Three keys on top of a roughness tester each pass a finger's push to a tactile switch, which has a 3.5 mm button and moves 0.25 mm at 2.6 N. The key comes up through an opening of 15.9 x 14.4 mm with 1.7 mm corner radii in a panel 2 mm thick, centred over the button, whose top is 1.5 mm below the panel's inner face; the switch's body lies another 1.5 mm lower, and under the panel each key has 19 x 18 mm to itself. It must stay captive, be easy to find by touch and survive a hand's 30 N in a dry workshop, and 3,600 are needed a year.

At 3,600 a year, a small captive cap is a moulding job, and ABS suits it. The cap is 15.5 x 14 mm, which leaves 0.2 mm a side in the opening.

It is 4.5 mm high: 1.5 mm from button to panel, 2 mm through the panel and 1 mm proud. Fully pressed, it still stands 0.75 mm proud, so a finger finds it.

A flange reaches 1 mm past the opening all round and traps the key. At 1.3 mm thick it keeps 0.2 mm free under the panel, so the panel never holds the switch down.

The cap is hollow, with 1.3 mm sides and a 1.5 mm top, to keep the walls even. A crossed stem 4 mm wide stands on the button. If a hand leans on the key, 30 N on the 6.4 mm² of stem over the button is under 5 MPa.

CAD program (FreeCAD, mm):

```python
"""Key. Stands with its stem on z = 0."""

import math

import FreeCAD as App
import Part
from FreeCAD import Vector

HEIGHT = 53
DRAFT = 1
KEY = (15.5, 14)
KEY_R = 1.5
KEY_PROUD = 1
KEY_FLANGE = 1.3  # 0.2 under the ceiling
BOARD_TOP = 44.5
TACT_H = 5


def rounded_rectangle(length, width, radius, z):
    """Closed wire, centred on the z axis."""
    x, y = length / 2 - radius, width / 2 - radius
    centres = [(x, y), (-x, y), (-x, -y), (x, -y)]
    arcs = [
        Part.makeCircle(radius, Vector(cx, cy, z), Vector(0, 0, 1), 90 * i, 90 * i + 90)
        for i, (cx, cy) in enumerate(centres)
    ]
    edges = []
    for i, arc in enumerate(arcs):
        following = arcs[(i + 1) % 4]
        edges += [arc, Part.makeLine(arc.Vertexes[-1].Point, following.Vertexes[0].Point)]
    return Part.Wire(edges)


def drafted_block(length, width, radius, z, height):
    """Rounded block that narrows upwards by DRAFT on every side."""
    inset = height * math.tan(math.radians(DRAFT))
    lower = rounded_rectangle(length, width, radius, z)
    upper = rounded_rectangle(
        length - 2 * inset, width - 2 * inset, radius - inset, z + height
    )
    return Part.makeLoft([lower, upper], True, True)


top = HEIGHT + KEY_PROUD - BOARD_TOP - TACT_H

flange = Part.Face(
    rounded_rectangle(KEY[0] + 2.4, KEY[1] + 2.4, KEY_R, 0)
).extrude(Vector(0, 0, KEY_FLANGE))

cap = drafted_block(KEY[0], KEY[1], KEY_R, KEY_FLANGE, top - KEY_FLANGE)
rim = [e for e in cap.Edges if all(abs(v.Z - top) < 1e-4 for v in e.Vertexes)]
cap = cap.makeFillet(0.5, rim)

key = flange.fuse(cap)
key = key.cut(drafted_block(KEY[0] - 2.6, KEY[1] - 2.6, 0.6, 0, top - 1.5))

# crossed stem
stem = Part.makeBox(4, 1.1, top - 1.5, Vector(-2, -0.55, 0)).fuse(
    Part.makeBox(1.1, 4, top - 1.5, Vector(-0.55, -2, 0))
)

result = key.fuse(stem).removeSplitter()
Part.show(result)
```
